Wet worktop of a robot coffee kiosk, 150 a year. It lies on welded beams, comes in from the front after the frame is welded, and must lead spills into the lift openings.

In mm; x from the middle, y from the front:
- Posts, 40 square: (±724; 55, 1,345). Door bars: inner faces x ±723.5.
- Front skin ends at y 3; rear uprights begin at 1,367. Rubber seals dam both ends.
- Arm bases, 170 round, pass through: (±243, 480).
- Lift platforms, 88 round, straying 9: (±485, 145).
- Grounds drop from the brewer's 86 outlet into a chute 107 wide inside, which ends below the sheet: (0, 1,145).
- M6 appliance feet: (±120, ±200, ±440; 1,020, 1,285).
- M6 dispenser bolts: (±601, ±683; 247, 591).
- M8 post bolts: (±642, ±690; 760).
- 4.2 screws: frame (±670; 840, 1,220), liner (±620, 968).
- 40 mm ways: (±640, 474), (±680, 665), (620, 885), (±600, 1,080), (±120, ±250; 960); 10 mm: (-180, 90). All get rubber grommets that stand 2 proud, save the four at y 960, which lie under the appliances.

One sheet has no seams to leak, so I cut the whole top from 304, 1.5 thick, and passivate it. Beams carry the loads.

The sides turn up 15 to keep spills in. Over the upstands it is 1,441 wide, 3 clear of each door bar. Between the posts it narrows to 1,402, again 3 clear on each side. The ends stay flat for the rubber dams, so there are no corners to weld. The upstands are wider than the 1,408 between the posts, but tilted by 20° the sheet spans 1,359 and passes.

The lift openings are 108, which leaves 10 round a platform that strays 9. They have no rim, so water that reaches them runs in. But on a level sheet a spilt cup of 0.24 L would stand about 3 deep in a pool 320 across, and stay there. To tilt the whole kiosk forward would not do: most water would run past the openings and stand at the front dam, 81 before them. So the sheet is made flat, but lies with a fall of 1 in 100 to each opening from all sides. Packers between beams and sheet give it, and I ask the frame's designer for them: none at the openings, then a hundredth of the distance to the nearer one. From the beam at y 760 back they are alike from side to side, so that no appliance rocks: 7.3 there and 1 more for each 100 further back, which makes 8.1 at y 840 and 11.9 at y 1,220. The farthest point before the appliances, (0, 900), is 843 from an opening's edge and needs 8.4; it gets 8.7. No beam lies there to hold a level rear part, so the appliances lean forward by 0.6°, no more than on many a shop floor. The sheet is thin enough to settle on the packers by its own weight. Of the neighbours' designers I ask what follows: frame screws 12 longer, dispenser bolts 4 and post bolts 5 longer, wedges that are 3 thick under the dispensers' fronts and 1 under the posts', so that both stand upright, a liner 9 shorter between appliances and screens, a chute that reaches 10 higher, and a front dam 2 lower in its middle, where the sheet rises 4.4 but the window's lower bars leave only 3.5 over the dam. Spills then also run away from the bare ways under the appliances. The arm holes are 176 and leave 3 all round for sealant; a ring of packer under each keeps it from running out below. The holes for dispenser and post bolts are 12 for M6 and 14 for M8, so that the threads in the frame below decide the position. The welded frame may stray 3, and that is what they leave each bolt all round; 11 for both would leave an M6 bolt 2.5 and an M8 bolt only 1.5. All holes are laser cut with the outline.

The part in CadQuery (millimetres):

```python
"""Deck. One sheet with its sides turned up; what is spilt on it leaves through the lifts' openings into the drained wells.
It is drawn flat, as it is made: packers on the beams give it its fall."""

import cadquery as cq

WIDTH = 1500
CORNER_R = 35
DEPTH = 1400
SKIN = 1.5
HATCH_X = 485
LINER_Y = 950
DISPENSER_X = 552
DISPENSER_Y = 419
LIDDER_X = 562
LIDDER_Y = 760
LIDDER_W = 100
TUBE_W = 40
PACKING = 3  # what the welded frame may stray: every sheet stands so far off it, on packers or seals
POST_X, POST_Y = WIDTH / 2 - 2 * SKIN - PACKING - TUBE_W / 2, CORNER_R + TUBE_W / 2
BOX_BEAMS = (840, 1220)
DOOR_DEPTH = 20
STRIKE_T = 5
UPSTAND = 15
LIFT_Y = 145
PLATFORM_D = 88
LIFT_HOLE = PLATFORM_D + 20  # a slide that hangs 1 deg out moves the raised platform 5.7, and the frame adds 3
SERVICE_HOLE = 40
SILL_HOLE = 10
CHUTE_D = 90
CHUTE_W = 110
CHUTE_Y = BOX_BEAMS[1] - TUBE_W / 2 - CHUTE_W / 2
ARM_X, ARM_Y = 243, 480
BASE_D = 170
CLEAR = {2.5: 2.9, 3: 3.4, 4: 4.5, 5: 5.5, 6: 6.6, 8: 9, 10: 11}


def grid(xs, ys):
    return [(x, y) for x in xs for y in ys]


def both(v):
    return (-v, v)


PILOT = 3.3  # for tapping screws 4.2

DECK_SCREW_X = 670
LIDDER_POST_X, LIDDER_SCREWS = LIDDER_X + LIDDER_W / 2, (30, 78)
DOOR_X = WIDTH / 2 - SKIN
STRIKE_X = DOOR_X - DOOR_DEPTH - STRIKE_T / 2


def rounds(points, d):
    return [(x, y, d) for x, y, *_ in points]


PAD_AT = grid((49, 131), both(172))  # from a dispenser's axis
DECK_X = STRIKE_X - STRIKE_T / 2 - PACKING
DECK_FRONT = 2 * SKIN + PACKING
DECK_BACK = DEPTH - CORNER_R - PACKING
NOTCH_X = POST_X - TUBE_W / 2 - PACKING
NOTCH_Y = POST_Y + TUBE_W / 2 + PACKING
LINER_FOOT_X = 620
SILL_WAY = (180, 90)
APPLIANCE_WAYS = (120, 960), (250, 960)  # under the appliances, whose hoses couple to their floors
BREWER_FEET, OUTER_FEET = grid([120], (1020, 1285)), grid((200, 440), (1020, 1285))
DECK_SCREWS = grid(both(DECK_SCREW_X), BOX_BEAMS)
SERVICE_HOLES = DISPENSER_WAY, LIDDER_WAY, HOSE_WAY, REAR_WAY = (640, DISPENSER_Y + 55), (680, LIDDER_Y - 95), (620, LIDDER_Y + 125), (600, 1080)
DECK_WAYS = [*SERVICE_HOLES, *((-x, y) for x, y in (DISPENSER_WAY, LIDDER_WAY, REAR_WAY))]

paired = ([(ARM_X, ARM_Y, BASE_D + 2 * PACKING), (HATCH_X, LIFT_Y, LIFT_HOLE), (LINER_FOOT_X, LINER_Y + 18, PILOT)]
          + rounds(APPLIANCE_WAYS, SERVICE_HOLE) + rounds(BREWER_FEET + OUTER_FEET, CLEAR[6])
          + rounds([(LIDDER_POST_X + x, LIDDER_Y) for x in LIDDER_SCREWS], 8 + 2 * PACKING)  # bolts M8, and M6 below: the frame may stray under them
          + rounds([(DISPENSER_X + x, DISPENSER_Y + y) for x, y in PAD_AT], 6 + 2 * PACKING))
holes = ([(s * x, y, d) for x, y, d in paired for s in both(1)] + rounds(DECK_WAYS, SERVICE_HOLE) + rounds(DECK_SCREWS, 4.8)
         + [(0, CHUTE_Y, CHUTE_D + 2), (-SILL_WAY[0], SILL_WAY[1], SILL_HOLE)])

# the sheet between the posts, with its sides turned up
inside = (
    cq.Workplane("XY", origin=(0, DEPTH / 2, SKIN))
    .box(2 * (DECK_X - SKIN), DEPTH - 2 * NOTCH_Y, UPSTAND, centered=(True, True, False))
    .faces("<Z").edges("|Y").fillet(SKIN)
)
deck = (
    cq.Workplane("XY", origin=(0, DEPTH / 2, 0))
    .box(2 * DECK_X, DEPTH - 2 * NOTCH_Y, UPSTAND, centered=(True, True, False))
    .faces("<Z").edges("|Y").fillet(2 * SKIN)
    .cut(inside)
)

# the floor, which runs on between the posts to the front and the back
floor = (
    cq.Workplane("XY", origin=(0, (DECK_FRONT + DECK_BACK) / 2, 0))
    .box(2 * NOTCH_X, DECK_BACK - DECK_FRONT, SKIN, centered=(True, True, False))
)
deck = deck.union(floor)

cuts = cq.Workplane("XY")
for x, y, d in holes:
    cuts = cuts.moveTo(x, y).circle(d / 2)
deck = deck.cut(cuts.extrude(SKIN))

result = deck
```
